Below the door of a bench cabinet, a front skin closes the space under the work deck. It carries the controls and gives hand access behind without tools.

Datum: the skin's front face, middle of the width; heights from the bench.
- Room between the side borders: 736 mm. The door's lower edge is at z 178.5.
- Deck top at z 175: M4 screws from above at x ±100, ±300, 21 mm behind the face.
- Floor underside at z 20: M4 screws from below at x 0, ±250, 26 mm behind.
- Right: a sloping control recess, 188 x 110 mm, centre x 256, z 103.
- Left: a flush lift-off hatch, 184 x 106 mm, centre x -256, z 103.
- Middle: a cover, 290 x 114 mm, centre z 103, on four headed studs (neck 3, head 6 mm) at x ±138, z 59 and 147. It lifts 7 mm to come off.
- 60 a year.

It is a light skin with many openings, so it is 1.2 mm DC01 sheet, laser-cut, bent and powder coated. Laser cutting makes the openings without tools.

The sheet is 732 mm wide, 2 mm short of each border. The top turns back 28 mm and laps the deck, and the bottom turns back 38 mm under the floor. Both flanges take their screws out of sight from the front and stiffen the long edges. The lower bend has a 12 mm outer radius. The top ends at z 176.2, 2.3 mm under the door.

Two equal openings, 188 x 110 mm, serve the recess and the hatch, which keeps a 2 mm seam. The middle opening is 258 x 82 mm, 16 mm smaller than its cover all round. That rim holds four keyholes: 7 mm holes pass the stud heads, and 3.4 mm slots hold the necks. The cover hides them all.

The model, in CadQuery:

```python
"""Lower fascia. Its face lies on y = 0; the top flange laps the deck and the bottom one the floor."""

import cadquery as cq

SIDES = (-1, 1)
CLEAR = {3: 3.4, 4: 4.5, 5: 5.5}
ROOF_SHIM = 2
STUD_NECK = 3
STUD_PLAY = 0.4
WIDTH = 800
SKIN = 1.2
BORDER_W = 32
SKIN_X = WIDTH / 2 - BORDER_W - ROOF_SHIM
FRONT_Y = -348
TUBE = 30
SILL = 20
FRAME_Y = 340
FLOOR_Z = 20
INNER_Y = FRAME_Y - TUBE
CROSS_SCREWS_X = (-250, 0, 250)
FLOOR_SCREW_Y = 322
HATCH_X, HATCH_Z, HATCH_W, HATCH_H = 256, 103, 188, 110
SERVICE_W, SERVICE_H = 290, 114
SERVICE_STUDS, KEYHOLE_D, KEYHOLE_LIFT = (276, 88), 7, 7
SILL_SCREWS_X, SILL_SCREW_Y = (-300, -100, 100, 300), -327
DECK_Z = 175


def grid(wide, high):
    return [(s * wide / 2, k * high / 2) for s in SIDES for k in SIDES]


top, bottom = DECK_Z + SKIN, FLOOR_Z - SKIN
top_y, bottom_y = SILL - FRAME_Y - FRONT_Y, -INNER_Y - FRONT_Y
top_r, bottom_r = 2 * SKIN, 12  # outer bend radii

fascia = (
    cq.Workplane("YZ")
    .moveTo(top_y, top)
    .lineTo(top_r, top)
    .tangentArcPoint((-top_r, -top_r))
    .lineTo(0, bottom + bottom_r)
    .tangentArcPoint((bottom_r, -bottom_r))
    .lineTo(bottom_y, bottom)
    .lineTo(bottom_y, bottom + SKIN)
    .lineTo(bottom_r, bottom + SKIN)
    .tangentArcPoint((SKIN - bottom_r, bottom_r - SKIN))
    .lineTo(SKIN, top - top_r)
    .tangentArcPoint((top_r - SKIN, top_r - SKIN))
    .lineTo(top_y, top - SKIN)
    .close()
    .extrude(SKIN_X, both=True)
)

hatches = (
    cq.Workplane("XZ")
    .pushPoints([(s * HATCH_X, HATCH_Z) for s in SIDES])
    .rect(HATCH_W, HATCH_H)
    .extrude(-SKIN)
    .edges("|Y")
    .fillet(2)
)
service = (
    cq.Workplane("XZ")
    .center(0, HATCH_Z)
    .rect(SERVICE_W - 32, SERVICE_H - 32)
    .extrude(-SKIN)
    .edges("|Y")
    .fillet(6)
)
fascia = fascia.cut(hatches).cut(service)

# keyholes
keyholes = [(x, HATCH_Z + z + KEYHOLE_LIFT) for x, z in grid(*SERVICE_STUDS)]
neck_travel, neck_w = KEYHOLE_LIFT - STUD_PLAY / 2, STUD_NECK + STUD_PLAY
fascia = (
    fascia.copyWorkplane(cq.Workplane("XZ"))
    .pushPoints(keyholes)
    .circle(KEYHOLE_D / 2)
    .cutBlind(-SKIN)
    .pushPoints([(x, z - neck_travel / 2) for x, z in keyholes])
    .slot2D(neck_travel + neck_w, neck_w, 90)
    .cutBlind(-SKIN)
)

fascia = (
    fascia.copyWorkplane(cq.Workplane("XY", origin=(0, 0, top)))
    .pushPoints([(x, SILL_SCREW_Y - FRONT_Y) for x in SILL_SCREWS_X])
    .circle(CLEAR[4] / 2)
    .cutBlind(-SKIN)
    .copyWorkplane(cq.Workplane("XY", origin=(0, 0, bottom)))
    .pushPoints([(x, -FLOOR_SCREW_Y - FRONT_Y) for x in CROSS_SCREWS_X])
    .circle(CLEAR[4] / 2)
    .cutBlind(SKIN)
)

result = fascia
```
